- Frames the beam's way out of an ion source. Stray ions and sputtered metal land on it, so it comes off for blasting.
- Datum: beam axis; height 0 at the front plate's face.
- Plate opening: 166 mm across at that face.
- Plate threads: six M4 at radius 92, at 15° + 60° steps.
- Six M4 screw tips stand 2 mm out of the plate at radius 92, at 52.5° + 60° steps. They must be covered.
- Beam edge: radius 76 at height 0, opening at 31° to the axis.
- Two handles' bars and legs lie beyond 105.5 mm from a centre line.
- Vacuum: no trapped gas.
- 120 a year.

The beam widens as it leaves, so the bore must widen too. It is 166 mm for the first 5 mm, flush with the plate's opening, then flares to 174 mm at the top. The beam's edge is about 79 mm out at half height and 82 mm at the top, so 4 to 5 mm stays free.

The ring is turned from a 304L blank, 204 mm across and 10 mm high, which stands repeated blasting. Its outer edge is bevelled by 5 mm, and it stays 3.5 mm clear of the handles.

Six countersunk M4 screws hold it. Their 9 mm heads just fit the 10 mm flat between the bevels. Between them, six blind pockets, 4.5 mm across and 3 mm deep, take the screw tips. A 1.3 mm hole through each lets trapped gas escape forward.

CAD program (build123d, mm):

```python
"""Aperture ring."""

from build123d import *

UP = (Align.CENTER, Align.CENTER, Align.MIN)


def spaced(count, first):
    return [first + 360 * i / count for i in range(count)]


CLEAR = {2.5: 2.9, 3: 3.4, 4: 4.5, 5: 5.5}
SINK = {2.5: 5.6, 3: 6.72, 4: 8.96}
MOUTH_R = 83
RING_R, RING_H, RING_TOP, RING_BEVEL = 102, 10, (87, 97), 5
RING_BORE = [(RING_TOP[0], RING_H), (MOUTH_R, RING_H - RING_BEVEL), (MOUTH_R, 0)]
RING_RIM = [(RING_R, 0), (RING_R, RING_H - RING_BEVEL), (RING_TOP[1], RING_H)]
BOLT_R, RING_ANGLES, STACK_ANGLES, BLEED_D = 92, spaced(6, 15), spaced(6, 52.5), 1.3
RING_SCREW, STACK_SCREW, TIP_ROOM = 4, 4, 3


def polar(r, angle, z=0):
    return Rot(0, 0, angle) * Pos(r, 0, z)


def circle_of(r, angles, z=0):
    return [polar(r, a, z) for a in angles]


def turned(profile):
    with BuildPart() as p:
        with BuildSketch(Plane.XZ):
            Polygon(*profile, align=None)
        revolve(axis=Axis.Z)
    return p.part


def countersunk(size, depth):
    CounterSinkHole(CLEAR[size] / 2, SINK[size] / 2, depth, 90)


with BuildPart() as p:
    add(turned(RING_BORE + RING_RIM))
    with Locations(circle_of(BOLT_R, RING_ANGLES, RING_H)):
        countersunk(RING_SCREW, RING_H)
    with Locations(circle_of(BOLT_R, STACK_ANGLES)):  # room and a vent for each stack screw's tip
        Hole(CLEAR[STACK_SCREW] / 2, TIP_ROOM)
        Hole(BLEED_D / 2)
        with Locations((0, 0, TIP_ROOM)):  # the drill's point
            Cone(CLEAR[STACK_SCREW] / 2, 0, 0.3 * CLEAR[STACK_SCREW], align=UP, mode=Mode.SUBTRACT)

result = p.part
```
